In a 60 A fused switch, this conductor joins the load end of each fuse to the lug for the outgoing wire. Lengths count from the lug's screw.

- It lies on a flat moulded deck, which reaches 29.5 mm toward the fuse and 26.5 mm toward the wire. An M5 thread lies in the deck under the lug's screw.
- Fuse clip: 16 mm of flat seat along the strap and 10 mm across it, its middle 16.5 mm toward the fuse, with two 3.2 mm holes 7 mm apart along the strap. The deck has a pocket 2.2 mm deep below them.
- The clip's seat must be 2.5 mm above the deck, or the fuse lies askew.
- Lug: 18 mm wide, from 7 mm toward the fuse to 21.5 mm toward the wire. Its wire screw stands 14 mm from the lug's screw, and tightening it tries to twist the joint.
- Ribs 18.3 mm apart flank the lug.
- At most 2.5 A/mm². Indoors, dry. 4,500 a year.

Clip and lug sit at one level, so the strap can be a plain flat bar: copper, 46 x 18 x 2.5 mm, laser-cut and silver plated for its two pressed joints. It needs no bend and no tool of its own.

- **Thickness.** 2.5 mm puts the clip at the height that keeps the fuse level.
- **Width.** 18 mm leaves 0.15 mm to each rib, so the ribs stop the strap from turning when the wire screw is tightened.
- **Current.** The full section carries 60 / (18 x 2.5) = 1.3 A/mm². Across the 5.5 mm screw hole it is 60 / (12.5 x 2.5) = 1.9, still under 2.5.
- **Length.** The strap ends flush with the lug. The lug therefore lies on copper and deck over its whole length, and the driver's push on the wire screw meets one solid stack, not an overhanging lug. The screw's clamping force on the wire closes within the lug and does not load the strap.

Two 3.2 mm holes take the clip's rivets, whose lower heads sink into the deck's pocket. The corners are rounded to 1.5 mm.

The model, in build123d:

```python
"""Load strap. About the lug's screw"""

from build123d import *

COPPER = 2.5
SMALL_RIVET = 3
RIVET_PLAY = 0.2
M5_HOLE = 5.5
LENGTH = 430
CONTACT_W, STRAP_W, RIVET_PITCH = 16, 18, 7
FUSE_X = 37
CLIP_GAP = 108
CLIP_XS = (FUSE_X - (CLIP_GAP + CONTACT_W) / 2, FUSE_X + (CLIP_GAP + CONTACT_W) / 2)
LUG_X = 115.5
BARREL_X = 14
BARREL_L = 15


def span(x0, x1, y0, y1, mode=Mode.ADD):
    """A rectangle, by its edges."""
    Polygon((x0, y0), (x1, y0), (x1, y1), (x0, y1), align=None, mode=mode)


def holes(d, places, plane=Plane.XY, depth=LENGTH):
    """Round holes that reach both ways from a plane."""
    with Locations(plane), Locations(*places):
        Cylinder(d / 2, 2 * depth, mode=Mode.SUBTRACT)


def rivet_pair(x, y=0):
    return [(x - RIVET_PITCH / 2, y), (x + RIVET_PITCH / 2, y)]


clip = CLIP_XS[1] - LUG_X
with BuildPart() as strap:
    with BuildSketch() as outline:
        span(clip - CONTACT_W / 2, BARREL_X + BARREL_L / 2, -STRAP_W / 2, STRAP_W / 2)
        fillet(outline.vertices(), 1.5)
    extrude(amount=COPPER)
    holes(M5_HOLE, [(0, 0)])
    holes(SMALL_RIVET + RIVET_PLAY, rivet_pair(clip))

result = strap.part
```
